This is the lower half of a robotic mower's sealed body, and its frame. Positions are in mm from the middle plane (x), the drive axle (y, rear positive) and the lawn (z).

- Drive units: faces at x ±158, z 110, pilot 67, screws on a 62 square
- Castor bushes, 12 outside: (±95, −331), z 106 to 136; a rubber cap over the top of each socket keeps water out
- Cutter cup, 77 across, sliding through the floor at (0, −172); the guard below it, 238 across, rises to z 119
- Two 8 mm guide rods at (±46, −222); lift frame's feet at (±32, −256) and (±22, −290), z 138
- Bellows round the cup: neck bore 86.6, 7 long
- Battery 100 × 70 × 58, from below, at (0, 76)
- Bumper guides: (±100, 170), z 88
- Battery strap, screwed from below at (±63, 76), and under it a hatch with a gasket: six screws at (±82.5, 48), (±82.5, 104), (0, 24.5) and (0, 127.5), z 62
- Comb under the nose: six screws from below at (±16, −366), (±48, −365) and (±32, −331), z 99
- Carrying handle: four screws from below at (±77, 144) and (±77, 153), z 77
- Charging contacts under the floor: four sealed screws through it at (±120, 38) and (±120, 94)
- Sealed main switch: cut-out 22 × 30 at (−111, 122), z 70
- Ten circuit boards inside, on posts
- Lid above, seated at z 166
- Wheels outside x ±187
- Loads: 324 N on one wheel, 300 N along the lift screw at (0, −240)
- Water jets; 10,000 a year

One piece has to be both frame and tank. At 10,000 a year I mould it in ABS with 3 mm walls and 2° of draft, so that bosses and seats cost nothing extra.

The floor has two levels. Between the wheels its underside lies at 62, which makes room for battery and motors. Forward of y −48 it steps up to 122 and clears the risen guard by 3 mm.

Round pads stand out from the side walls to x 158 and carry the drive units. Side cores form their bores. The lift screw stands 16 mm beside its frame's four bosses, so its 300 N pulls with about 220 N on each of the nearer two. Ribs tie the castor sockets together. Those sockets are reamed, because the bushes need a true bore.

A 7 mm collar round the cup's opening takes the bellows, with a ridge of only 0.25 so that it can be stripped from the mould. The battery gets a pocket closed toward the inside, apart from a hole for its lead. The lid's fourteen screw bosses stand outside the rim, so these screws don't pierce the sealed room.

The part in FreeCAD (millimetres):

```python
"""Tub."""

import math
import FreeCAD as App
import Part
from FreeCAD import Vector

CHASSIS_WALL = 3
REAMED = 0.03  # a reamed seat lies this much under its nominal size
PRESS = 0.08
BIG, SMALL = (3.9, 8, 3.1, 4.4), (2.9, 6, 2.35, 3.4)
WHEEL_R = 110
AXLE_Z = WHEEL_R
CUTTER_Y = -172
CUT_LOW = 30
CASTOR_X = 95
CASTOR_Y = -331
COMB_TOP = 99
COMB_TAIL = -323
COMB_DRAFT = 0.6
COMB_SCREWS = ((16, -366), (48, -365), (32, CASTOR_Y))  # two rows take the moment of a knock
BUMPER_Z, GUIDE_X, FEELER_X = 88, 100, 55  # guide screws and magnet posts
PAD_Y = 159
GUIDE_Y = 170
TUB_HALF, TUB_FRONT, TUB_REAR, TUB_CORNERS, TUB_DRAFT = 146, -380, 160, (95, 40), 2
FLOOR_LOW, FLOOR_HIGH, STEP_Y = 62, 122, -48  # undersides
FLANGE_Z = 153
RIM_Z = 163
LID_Z = 166
DECK, BILGE = FLOOR_HIGH + CHASSIS_WALL, FLOOR_LOW + CHASSIS_WALL  # the floors' upper faces
EAR = 9.5  # from the wall to the lid's screws
LID_SCREWS = ((90, -382), *((TUB_HALF + EAR, y) for y in (-285, -195, -110, 0, 105)), (55, TUB_REAR + EAR))
NICHE_HALF, NICHE_Y, NICHE_TOP = 86, 136.6, 96  # under the rear edge: room for the hand and for the bumper's magnets
SWITCH_AT = (-111, 122, FLOOR_LOW + 8)
SWITCH_CUT = (22, 30)
SWITCH_WELL = (28, 36)
BAY_W, BAY_L, BAY_Y, BAY_TOP, PACK = 106, 76, 76, 122, (100, 70, 58)
LEAD_HOLE_Y = 51
STRAP_X = 63
HATCH_SCREWS = [(x, BAY_Y + y) for x, y in ((-82.5, -28), (82.5, -28), (-82.5, 28), (82.5, 28), (0, -51.5), (0, 51.5))]
HANDLE_X = 77
HANDLE_Z = (FLOOR_LOW, 77)
HANDLE_SCREWS = (144, 153)
CONTACT = (120, 66)
CONTACT_PITCH = 56
CONTACT_SLEEVE, CONTACT_GROOVE = 6, (9.8, 1.15)  # a brass spacer takes each screw's pull past the floor; round it lies an O-ring 6 x 1.5
MOUNT_X = 158
MOUNT_SCREW = 31
GEARBOX_D = 42
SEAT_R = 33.5  # the bore in the tub that centres the mount
CUP_Z = 29
SLEEVE = (75, 97)
LEAD_IN = 0.5
WELL_R = 40.5
WELL_COLLAR = 7
BARB = 0.25
BEAD_L = 2.2
GUIDE_ROD = (46, -50)
ROD_D = 8
SCREW_Y = -68
HOME_Y = 65
SOCKET_Z = CUT_LOW + CUP_Z + SLEEVE[0]
FRAME_LEGS, FRAME_FOOT = ((32, -84), (22, -118)), DECK + 13
CASTOR_SOCKET = (106, 136)
CASTOR_BUSH, CASTOR_BOSS = 12, 18
MAIN_HOLES = (92, 60)
MAIN_AT = (0, BAY_Y, 135, 0)
DRIVER_HOLES = (62, 44)
DRIVERS_AT = ((-96, -88, 135, 0), (96, -88, 135, 0), (-101, -185, 135, 90))
RECEIVER_AT = (101, -215, 135, 90)
HALL_HOLES = (26, 0)
HALLS_AT = (*((side * CASTOR_X, CASTOR_Y + 11, 161, 180) for side in (-1, 1)), *((side * FEELER_X, 144.6, NICHE_TOP + 5.5, 0) for side in (-1, 1)), (0, CUTTER_Y + HOME_Y + 8, 135, 180))
CABLE_POSTS = ((131, -268), (131, -132))
CABLE_POST_Z = 152


def lean(length, degrees):
    return abs(length) * math.tan(math.radians(degrees))


def both(points):
    """The points and their mirror images across the middle plane."""
    return [(side * p[0], *p[1:]) for p in points for side in (-1, 1)]


def board_holes(pitch, at=(0, 0, 0, 0)):
    """Where a board's screws stand."""
    spots = sorted({(i * pitch[0] / 2, j * pitch[1] / 2) for i in (-1, 1) for j in (-1, 1)})
    place = App.Placement(Vector(*at[:3]), App.Rotation(Vector(0, 0, 1), at[3]))
    return [tuple(place.multVec(Vector(*spot, 0))) for spot in spots]


def peg(d, z0, z1, at=(0, 0), draft=0.6):
    """A round boss or core pin, d across at z0, that narrows by its draft toward z1."""
    base, way = Vector(*at[:2], z0), Vector(0, 0, z1 - z0)
    if not draft:
        return Part.makeCylinder(d / 2, abs(z1 - z0), base, way)
    return Part.makeCone(d / 2, d / 2 - lean(z1 - z0, draft), abs(z1 - z0), base, way)


def rod(d, z0, z1, at=(0, 0)):
    return peg(d, z0, z1, at, 0)


def lead_in(d, z, way, at=(0, 0)):
    """The chamfer at the mouth z of a bore that runs up (way 1) or down (way -1)."""
    return peg(d + 2 * LEAD_IN, z, z + 2 * LEAD_IN * way, at, 45)


def bead(r, z, high):
    """A bead round a wall of radius r, from z upward."""
    return turned((r - 1, z), (r, z), (r + high, z + high), (r + high, z + BEAD_L - high), (r, z + BEAD_L), (r - 1, z + BEAD_L))


def outline(w, l, z, at, front, rear):
    """A w x l rectangle at height z, with one corner radius at the front and one at the rear."""
    arcs = []
    for i, j, r, start in ((1, -1, front, 270), (1, 1, rear, 0), (-1, 1, rear, 90), (-1, -1, front, 180)):
        centre = Vector(at[0] + i * (w / 2 - r), at[1] + j * (l / 2 - r), z)
        arcs.append(Part.makeCircle(r, centre, Vector(0, 0, 1), start, start + 90))
    edges = []
    for arc, following in zip(arcs, arcs[1:] + arcs[:1]):
        a, b = arc.valueAt(arc.LastParameter), following.valueAt(following.FirstParameter)
        edges += [arc, Part.LineSegment(a, b).toShape()]
    return Part.Wire(edges)


def rounded(w, l, z0, z1, at, front, rear, draft):
    """A block with rounded corners that narrows by its draft toward z1."""
    d = lean(z1 - z0, draft)
    return Part.makeLoft([outline(w, l, z0, at, front, rear), outline(w - 2 * d, l - 2 * d, z1, at, front - d, rear - d)], True, True)


def block(w, l, z0, z1, at=(0, 0), r=0, draft=1.0):
    """A w x l block with corner radius r at z0, that narrows by its draft toward z1."""
    if r:
        return rounded(w, l, z0, z1, at, r, r, draft)
    d = lean(z1 - z0, draft)
    shape = Part.makeWedge(-w / 2, 0, -l / 2, d - l / 2, d - w / 2, w / 2, abs(z1 - z0), l / 2, l / 2 - d, w / 2 - d)
    return shape.rotated(Vector(), Vector(1, 0, 0), 90 if z1 > z0 else -90).translated(Vector(*at[:2], z0))


def rib(start, end, root, z0, z1, draft=0.6):
    """A rib from one point to another, root thick at z0."""
    run = Vector(*end[:2], 0) - Vector(*start[:2], 0)
    shape = block(run.Length, root, z0, z1, (run.Length / 2, 0), draft=draft)
    return shape.rotated(Vector(), Vector(0, 0, 1), math.degrees(math.atan2(run.y, run.x))).translated(Vector(*start[:2], 0))


def turned(*profile):
    """The (r, z) outline revolved about z."""
    points = [Vector(r, 0, z) for r, z in profile]
    return Part.Face(Part.makePolygon(points + points[:1])).revolve(Vector(), Vector(0, 0, 1), 360)


def comb_screws():
    """(x, y, height of the comb's upper face) of each screw."""
    return [(x, y, COMB_TOP - lean(y - COMB_TAIL, COMB_DRAFT)) for x, y in both(COMB_SCREWS)]


def along_y(x, z, shape):
    """Stands a shape on the rear: its z runs along +y."""
    return shape.rotated(Vector(), Vector(1, 0, 0), -90).translated(Vector(x, 0, z))


def tub_plan(grow, z0, z1, draft):
    """The tub's outline, grown outward at z0."""
    return rounded(2 * (TUB_HALF + grow), TUB_REAR - TUB_FRONT + 2 * grow, z0, z1, (0, (TUB_FRONT + TUB_REAR) / 2), TUB_CORNERS[0] + grow, TUB_CORNERS[1] + grow, draft)


def tub_body(inset):
    """The tub as if it were solid, below its flange: deep between the wheels, shallow over the cutter."""
    body = tub_plan(-inset, FLANGE_Z, FLOOR_LOW + inset, TUB_DRAFT)
    body = body.cut(block(400, 500, FLOOR_HIGH + inset, 0, (0, STEP_Y + inset - 250), draft=-TUB_DRAFT))
    body = body.makeFillet(6 - inset, [edge for edge in body.Edges if edge.BoundBox.ZMax < FLOOR_LOW + inset + 0.1])
    return body.cut(block(2 * (NICHE_HALF + inset), 100, FLOOR_LOW, NICHE_TOP + inset, (0, NICHE_Y - inset + 50), 2 + inset))


def across(side, shape):
    """Stands a shape on the drive axle: its z runs outward from the middle plane, its y upward."""
    turn = App.Rotation(Vector(0, side, 0), Vector(0, 0, 1), Vector(side, 0, 0), "ZXY")
    return shape.transformed(App.Placement(Vector(0, 0, AXLE_Z), turn).toMatrix())


def motor_bore(side):
    return across(side, peg(GEARBOX_D + 5, MOUNT_X, TUB_HALF - 10, draft=1))


def ears(spots, d, z0, z1):
    """A round tab at each spot, tied back to the tub's outline."""
    shapes = []
    for x, y in spots:
        nearest = (max(min(x, TUB_HALF - TUB_CORNERS[0]), TUB_CORNERS[0] - TUB_HALF), max(min(y, TUB_REAR - TUB_CORNERS[1]), TUB_FRONT + TUB_CORNERS[0]))
        inward = math.degrees(math.atan2(nearest[1] - y, nearest[0] - x))
        shapes.append(peg(d, z0, z1, (x, y), 1).rotated(Vector(x, y, 0), Vector(0, 0, 1), inward))
        shapes.append(rib((x, y), nearest, d - 0.4, z0, z1, 1))
    return shapes


def on_cutter(spots):
    return [(x, y + CUTTER_Y) for x, y in spots]


def board_posts():
    """(x, y, top, floor) of each post that carries a board."""
    boards = [(MAIN_HOLES, MAIN_AT)] + [(DRIVER_HOLES, at) for at in (*DRIVERS_AT, RECEIVER_AT)] + [(HALL_HOLES, at) for at in HALLS_AT]
    return [(*p, DECK if p[2] > DECK else NICHE_TOP + CHASSIS_WALL) for pitch, at in boards for p in board_holes(pitch, at)]


def contact_screws():
    return both([(CONTACT[0], CONTACT[1] + end * CONTACT_PITCH / 2) for end in (-1, 1)])


def handle_screws():
    return both([(HANDLE_X, y) for y in HANDLE_SCREWS])


wall, flange_top = CHASSIS_WALL, FLANGE_Z + CHASSIS_WALL
castors, rods, legs = both([(CASTOR_X, CASTOR_Y)]), on_cutter(both([GUIDE_ROD])), on_cutter(both(FRAME_LEGS))
screw, well = (0, CUTTER_Y + SCREW_Y), (0, CUTTER_Y)
from_below = HATCH_SCREWS + both([(STRAP_X, BAY_Y)])
comb, switch_z = [(x, y, z + 0.04) for x, y, z in comb_screws()], SWITCH_AT[2]

tub = tub_body(0).fuse([tub_plan(6, FLANGE_Z, flange_top, 1), tub_plan(0, flange_top, RIM_Z, 1), *ears(both(LID_SCREWS), 12, FLANGE_Z, flange_top)])
corners = board_holes((2 * MOUNT_SCREW,) * 2)
for side in (-1, 1):  # seats of the motor mounts, pads and bosses of the bumper
    tub = tub.fuse([across(side, shape) for shape in (peg(2 * SEAT_R + 8, MOUNT_X, TUB_HALF - 5, draft=-0.6), *(peg(BIG[1], MOUNT_X, TUB_HALF - 5, p, -0.6) for p in corners))])
    tub = tub.fuse([along_y(side * GUIDE_X, BUMPER_Z, peg(d, end, PAD_Y - 4, draft=-1)) for d, end in ((21, PAD_Y), (12.5, GUIDE_Y))])
tub = tub.cut([tub_body(wall), tub_plan(-wall, FLANGE_Z, LID_Z, -1)])
tub = tub.fuse(block(BAY_W + 2 * wall + 2, BAY_L + 2 * wall + 2, FLOOR_LOW + 1, BAY_TOP + wall, (0, BAY_Y), 8))
tub = tub.fuse(block(*(size + 2 * wall for size in SWITCH_WELL), FLOOR_LOW + 1, switch_z + wall, SWITCH_AT, 3 + wall))
tub = tub.fuse([peg(2 * (WELL_R + wall) + 0.1, DECK - 1, DECK + WELL_COLLAR, well), bead(WELL_R + wall - 0.02, DECK + WELL_COLLAR - BEAD_L, BARB).translated(Vector(*well, 0))])
tub = tub.fuse([peg(BIG[1], LID_Z, FLANGE_Z + 1, p, -1) for p in both(LID_SCREWS)])
tub = tub.fuse([peg(CASTOR_BOSS, z, DECK - 1.5, p, -1) for p in castors for z in CASTOR_SOCKET])
tub = tub.fuse([peg(13, SOCKET_Z, DECK - 1, p, -1) for p in rods] + [peg(12, SOCKET_Z - 1, DECK - 1, screw, -1)])
tub = tub.fuse([peg(BIG[1], FRAME_FOOT, DECK - 1, p, -0.6) for p in legs] + [peg(BIG[1], p[2], FLOOR_HIGH + 1, p, -0.6) for p in comb])
tub = tub.fuse([peg(BIG[1], FLOOR_LOW + 17.5, FLOOR_LOW + 1, p, -0.6) for p in from_below])
tub = tub.fuse([peg(SMALL[1], top, floor - 1, (x, y), -0.6) for x, y, top, floor in board_posts()])
tub = tub.fuse([peg(SMALL[1], top - 12, NICHE_TOP + 1, (x, y), -0.6) for x, y, top, floor in board_posts() if floor < DECK])
tub = tub.fuse([peg(BIG[1], HANDLE_Z[1], NICHE_TOP + 1, p, -0.6) for p in handle_screws()])
for a, b in [(p, (math.copysign(NICHE_HALF + 1, p[0]), p[1])) for p in handle_screws()] + [((x, NICHE_Y - 1), (x, HANDLE_SCREWS[1])) for x in (-HANDLE_X, HANDLE_X)]:
    tub = tub.fuse(rib(a, b, 2.4, NICHE_TOP + 1, HANDLE_Z[1] + 1))
for a, b in [((x, y - 8), (x, y - 26)) for x, y in castors] + [((x - math.copysign(8, x), y), (0, y)) for x, y in castors] + [((x, -300), (x, STEP_Y - 8)) for x in (-62, 62)]:
    tub = tub.fuse(rib(a, b, 2, DECK - 1, DECK + 6))
tub = tub.fuse([rib(a, b, 2.4, FLOOR_HIGH + 1, CASTOR_SOCKET[0] + 1) for a, b in [((x, y - 34), (x, y + 68)) for x, y in castors] + [((-130, CASTOR_Y), (130, CASTOR_Y))]])  # carry a knock on a castor
tub = tub.fuse([rib(p, (p[0], CASTOR_Y + 36), 2.4, FLOOR_HIGH + 1, CASTOR_SOCKET[0] + 2) for p in comb])  # carry a knock on the comb
tub = tub.fuse([rib((x, TUB_REAR), (x, TUB_REAR - 19), 2.4, BILGE - 1, BUMPER_Z + 20).common(tub_body(wall / 2)) for x in (-GUIDE_X, GUIDE_X)])
tub = tub.cut(block(BAY_W + 2, BAY_L + 2, FLOOR_LOW, BAY_TOP, (0, BAY_Y), 5))
tub = tub.cut([block(*SWITCH_WELL, FLOOR_LOW, switch_z, SWITCH_AT, 3), block(*SWITCH_CUT, switch_z + wall, switch_z, SWITCH_AT, 0.5, -0.5)])
tub = tub.fuse([rib((x * (PACK[0] / 2 + 0.05), y), (x * (BAY_W / 2 + 2), y), 2.4, BAY_TOP + 1, BAY_TOP - 30) for x in (-1, 1) for y in (BAY_Y - 20, BAY_Y + 20)])  # locate the battery
tub = tub.fuse([rib((x, BAY_Y + y * (PACK[1] / 2 + 0.05)), (x, BAY_Y + y * (BAY_L / 2 + 2)), 2.4, BAY_TOP + 1, BAY_TOP - 30) for x in (-30, 30) for y in (-1, 1)])
tub = tub.fuse([peg(4.4, CABLE_POST_Z, DECK - 1, p, -0.6) for p in both(CABLE_POSTS)])
tub = tub.cut([peg(20, BAY_TOP + wall, BAY_TOP, (0, LEAD_HOLE_Y)), peg(2 * WELL_R + 0.4, FLOOR_HIGH, DECK + WELL_COLLAR, well, 1)])
tub = tub.cut([rod(CASTOR_BUSH - REAMED, *CASTOR_SOCKET, p) for p in castors] + [rod(ROD_D - PRESS, DECK, SOCKET_Z, p) for p in rods] + [rod(7 - PRESS, DECK, SOCKET_Z, screw)])
tub = tub.cut([lead_in(ROD_D, SOCKET_Z, -1, p) for p in rods] + [lead_in(7, SOCKET_Z - 1, -1, screw)])
pilots = [(p, LID_Z, FLANGE_Z) for p in both(LID_SCREWS)] + [(p, FRAME_FOOT, DECK - 1) for p in legs] + [(p, p[2], FLOOR_HIGH) for p in comb]
pilots += [(p, FLOOR_LOW, FLOOR_LOW + 15.6) for p in from_below] + [(p, HANDLE_Z[1], NICHE_TOP) for p in handle_screws()]
tub = tub.cut([peg(BIG[2] + 0.15, mouth, end, p, 0.5) for p, mouth, end in pilots])
tub = tub.cut([peg(SMALL[2] + 0.1, top, top - 10, (x, y), 0.5) for x, y, top, _ in board_posts()])
tub = tub.cut([peg(3.6, floor - wall, top - 12, (x, y), 0.5) for x, y, top, floor in board_posts() if top - floor > 12])  # tall posts are cored from outside, and stay shut
tub = tub.cut([shape for p in contact_screws() for shape in (peg(CONTACT_SLEEVE + 0.2, FLOOR_LOW, BILGE, p), peg(CONTACT_GROOVE[0], FLOOR_LOW, FLOOR_LOW + CONTACT_GROOVE[1], p))])
for side in (-1, 1):
    seat = turned((0, TUB_HALF - 1), (SEAT_R - 0.15, TUB_HALF - 1), (SEAT_R, MOUNT_X - 1.5), (SEAT_R + 2.6, MOUNT_X - 1.5), (SEAT_R + 2.7, MOUNT_X), (0, MOUNT_X))
    tub = tub.cut([motor_bore(side), *(across(side, shape) for shape in (seat, *(peg(BIG[2] + 0.15, MOUNT_X, MOUNT_X - 13.6, p, 0.5) for p in corners)))])
    tub = tub.cut(along_y(side * GUIDE_X, BUMPER_Z, rod(7, GUIDE_Y, GUIDE_Y - 13)))

result = tub.removeSplitter()
Part.show(result)
```
